Fixed half of a ball slide; 1,200 a year. Datum: centre of its underside, x along travel, z up.
- A 40 × 40 mm platform moves ±6.5 mm above it. Leg inner faces y ±12.5, leg undersides z 6, deck underside z 11.6.
- Two captive, preloaded rows of 3.5 mm balls run between them at y ±12, z 8.4. One ball may carry 45 N in any direction across the travel.
- The platform's stop head, 4.5 mm across at y 16, reaches down to z 3.5 and must end travel both ways.
- M4 screw tips on a 13 mm square reach down to z 10 and move with the platform.
- A 5.8 mm spring lies at y 0, z 8.4. Its post (foot 1.95 × 4 mm) seats at x −17, z 5.2.
- Four M2 cap screws on a 32 mm square hold the body, reached with the platform fitted but its end screws out.
- A thrust block on face y −20 pushes 370 N along x: M2 screws at x −11.2 and −2.8, 2 mm pin at x −7, all z 3.3.
- Each end has two spare M2.5 threads, 4 mm deep, at y ±6, z 2.6.

The balls need hard, exact tracks, so the body is milled and tapped in soft 440C, hardened to 58 HRC, then ground. The grooves are gothic arches of 1.89 mm flank radius, touching each ball at two points, above and below its centre. The platform's grooves touch it at two more, so the slide resists lift as well as weight.

A 23 mm rib leaves 1 mm to the platform's legs for a ball cage. Its 9 mm channel clears the spring by 1.6 mm a side. The rib's top is sunk 1.5 mm, to z 9.3, under the moving screw tips.

A closed slot 17.5 mm long stops the 4.5 mm head after 13 mm. Pan-head screws in the rib's ends, at y ±8.7, overlap the grooves by about 0.5 mm and keep the balls in. Their heads stay inside the rib's sides, so the platform passes them.

The mounting screws sit in counterbores in the 5.2 mm flange. With the platform at a stop, its end is at 13.5 mm from centre and bares the two counterbores there, which begin at 13.8 mm.

The model, in CadQuery:

```python
"""Slide body."""

import cadquery as cq
from math import sqrt

PITCH = {2: 0.4, 2.5: 0.45, 3: 0.5, 4: 0.7, 6: 1, 6.35: 25.4 / 80, 9.5: 25.4 / 40}
CLEAR = {2: 2.4, 2.5: 2.9, 4: 4.5}
SINK = {2: (4.4, 2.2), 2.5: (5, 2.7), 4: (7.5, 4.1)}  # counterbores: diameter, depth
CAP_HEAD = {2: (3.8, 1.5), 2.5: (4.5, 2), 3: (5.5, 2.5), 4: (7, 3)}  # diameter, key
EDGE = 0.3
SIDE = 40
TRAVEL = 13
HALF = SIDE / 2
FLANGE_H, RIB_W, RIB_H, CHANNEL_W = 5.2, 23, 10.8, 9
ROOT_R = 0.5  # inside corners are rounded for the quench
BALL_D = 3.5
BALL_Y = 12
BALL_Z = 8.4
ARCH_R, LEAD_IN = 0.54 * BALL_D, 0.25  # form-ground flanks of the gothic arch, and the chamfer at its ends
ARCH_SHIFT = (ARCH_R - BALL_D / 2) / sqrt(2)
RIB_STOP_Y = 8.7
END_TAP = 4
END_HOLE_Y = 6
BODY_END_Z = 2.6
STACK_GRID = 32
HARD_TAP = 4.6
LOAD_GRID = 13
TIP_ROOM, TIP_ROOM_R = 1.5, 2.3  # the rib is sunk where the tips of the load's M4 screws pass
POST_X = 17
POST_HOLE = 2
STOP_M = 2.5
STOP_Y = 16
STOP_SLOT_W = 4.9
STOP_FLOOR = 3.1
STOP_D = CAP_HEAD[STOP_M][0]
PUSH_SCREWS = [(-11.2, 3.3), (-2.8, 3.3)]
PIN_L = 5
PIN_HOLE = 2.05
PUSH_PIN = ((PUSH_SCREWS[0][0] + PUSH_SCREWS[1][0]) / 2, PUSH_SCREWS[0][1])


def end_points(y, z):
    return [(-y, z), (y, z)]


def tap_blind(body, face, points, d, depth):
    body = body.copyWorkplane(face).pushPoints(points).hole(d, depth)
    return body.copyWorkplane(face).pushPoints(points).hole(d - PITCH[d], depth + 2 * PITCH[d])


def countersink(body, face, points, d):
    cone = cq.Solid.makeCone(d / 2, 0, d / 2, dir=cq.Vector(0, 0, -1))
    return body.copyWorkplane(face).pushPoints(points).cutEach(lambda loc: cone.moved(loc), True)


def raceway(y):
    """Ball track: four arcs, which touch the ball at 45 degrees."""
    tip = sqrt(ARCH_R**2 - ARCH_SHIFT**2) - ARCH_SHIFT
    touch = BALL_D / 2 / sqrt(2)
    return (
        cq.Workplane("YZ", origin=(0, y, BALL_Z))
        .moveTo(tip, 0)
        .threePointArc((touch, touch), (0, tip))
        .threePointArc((-touch, touch), (-tip, 0))
        .threePointArc((-touch, -touch), (0, -tip))
        .threePointArc((touch, -touch), (tip, 0))
        .close()
        .extrude(HALF, both=True)
    )


tip_room = (
    cq.Workplane("XY", origin=(0, 0, RIB_H - TIP_ROOM))
    .rect(LOAD_GRID + TRAVEL + 2 * TIP_ROOM_R, LOAD_GRID + 2 * TIP_ROOM_R)
    .extrude(TIP_ROOM)
    .edges("|Z")
    .fillet(TIP_ROOM_R)
    .faces("<Z")
    .edges()
    .fillet(ROOT_R)
)
channel = cq.Workplane("XY", origin=(0, 0, FLANGE_H)).box(SIDE, CHANNEL_W, RIB_H, centered=(True, True, False))
stop_slot = (
    cq.Workplane("XY", origin=(0, STOP_Y, STOP_FLOOR))
    .slot2D(TRAVEL + STOP_D, STOP_SLOT_W)
    .extrude(FLANGE_H)
    .faces("<Z")
    .edges()
    .fillet(ROOT_R)
)

body = (
    cq.Workplane("XY")
    .box(SIDE, SIDE, FLANGE_H, centered=(True, True, False))
    .faces("<Z")
    .edges()
    .chamfer(EDGE)
    .union(cq.Workplane("XY").box(SIDE, RIB_W, RIB_H, centered=(True, True, False)))
    .cut(tip_room)
    .cut(channel)
)
body = (
    body.edges("|X")
    .edges(
        cq.selectors.BoxSelector(
            (-1, -RIB_W / 2 - 1, FLANGE_H - EDGE),
            (1, RIB_W / 2 + 1, FLANGE_H + EDGE),
        )
    )
    .fillet(ROOT_R)
    .cut(stop_slot)
    .cut(raceway(-BALL_Y))
    .cut(raceway(BALL_Y))
)

top = cq.Workplane("XY", origin=(0, 0, FLANGE_H))
body = body.copyWorkplane(top).rarray(STACK_GRID, STACK_GRID, 2, 2).cboreHole(CLEAR[2], *SINK[2], depth=FLANGE_H)
body = body.copyWorkplane(top).pushPoints([(-POST_X, 0)]).hole(POST_HOLE, FLANGE_H)

for end in (-1, 1):
    face = cq.Workplane(cq.Plane(origin=(end * HALF, 0, 0), xDir=(0, end, 0), normal=(end, 0, 0)))
    body = countersink(body, face, end_points(BALL_Y, BALL_Z), BALL_D + 2 * LEAD_IN)
    body = tap_blind(body, face, end_points(RIB_STOP_Y, BALL_Z), 2, END_TAP)
    body = tap_blind(body, face, end_points(END_HOLE_Y, BODY_END_Z), 2.5, END_TAP)

front = cq.Workplane("XZ", origin=(0, -HALF, 0))
body = tap_blind(body, front, PUSH_SCREWS, 2, HARD_TAP)
body = body.copyWorkplane(front).pushPoints([PUSH_PIN]).hole(PIN_HOLE, PIN_L / 2 + EDGE)

result = body
```
